A camera mast, 590 mm tall and 30 mm square, stands on the sheet deck of a rover, and this part anchors its foot from below. Measured from the mast's centre line, an M8 screw runs up into the mast's core, and M6 screws come down through a gusset bracket at 33 mm to the left and right. The deck is 2 mm aluminium, 396 mm between its folded sides with a 2 mm inner bend radius. The shell's rear wall has its inner face 15 mm behind the centre line. A panel's upper edge lies 42 mm under the deck. Somebody may knock the mast's top with 100 N in any direction. Thirty are needed a year.

A knock fore or aft twists the foot with 100 × 0.59 = 59 N m, and all three screws stand in one line across the rover. The anchor must therefore resist twisting. A closed 30 × 30 mm tube with 3 mm walls, half the moment going each way, sees 29.5 N m / (2 × 27² × 3) = 7 MPa. An open angle of the same size would see about 170.

The tube fills the corner, centred under the mast and touching both deck and rear wall, so it can be welded to both. It is 392 mm long and ends where the deck's bends begin.

The screws would crush a hollow tube. The upper wall has plain clearance holes, 9 mm in the middle and 6.6 mm at 33 mm each side. The lower wall has 20 mm holes, through which sleeves go in to stand against the upper wall and bear the clamp. It is sawn and drilled from 6063 stock.

CAD program (OpenSCAD, mm):

```openscad
// Mast beam. Stitch-welded into the corner of deck and rear wall; the mast's three screws pass through it, each in a sleeve.

$fn = 96;
eps = 0.01;

SIDES = [-1, 1];  // right, left
CLEAR_6 = 6.6;  // clearance holes
CLEAR_8 = 9;
SHEET = 2;
BEND_R = 2;
SHELL_W = 400;
INNER_W = SHELL_W - 2 * SHEET;
MAST_BEAM = [30, 3];
TUBE_L = INNER_W - 2 * BEND_R;
SLEEVE_HOLE = 20;
BAR = 30;
HALF = BAR / 2;
BRACKET_HOLE = 18;
MAST_HOLES = [for (s = SIDES) s * (HALF + BRACKET_HOLE)];

// It lies along x, and hangs from z = 0.
module square_tube(side, wall) {
    translate([0, 0, -side / 2])
        difference() {
            cube([TUBE_L, side, side], center = true);
            cube([TUBE_L + 2 * eps, side - 2 * wall, side - 2 * wall], center = true);
        }
}

MAST_BEAM_HOLES = [[0, CLEAR_8], for (x = MAST_HOLES) [x, CLEAR_6]];

side = MAST_BEAM[0];
wall = MAST_BEAM[1];

difference() {
    square_tube(side, wall);
    for (hole = MAST_BEAM_HOLES) {
        translate([hole[0], 0, -wall - eps])
            cylinder(d = hole[1], h = wall + 2 * eps);
        translate([hole[0], 0, -side - eps])
            cylinder(d = SLEEVE_HOLE, h = wall + 2 * eps);
    }
}
```
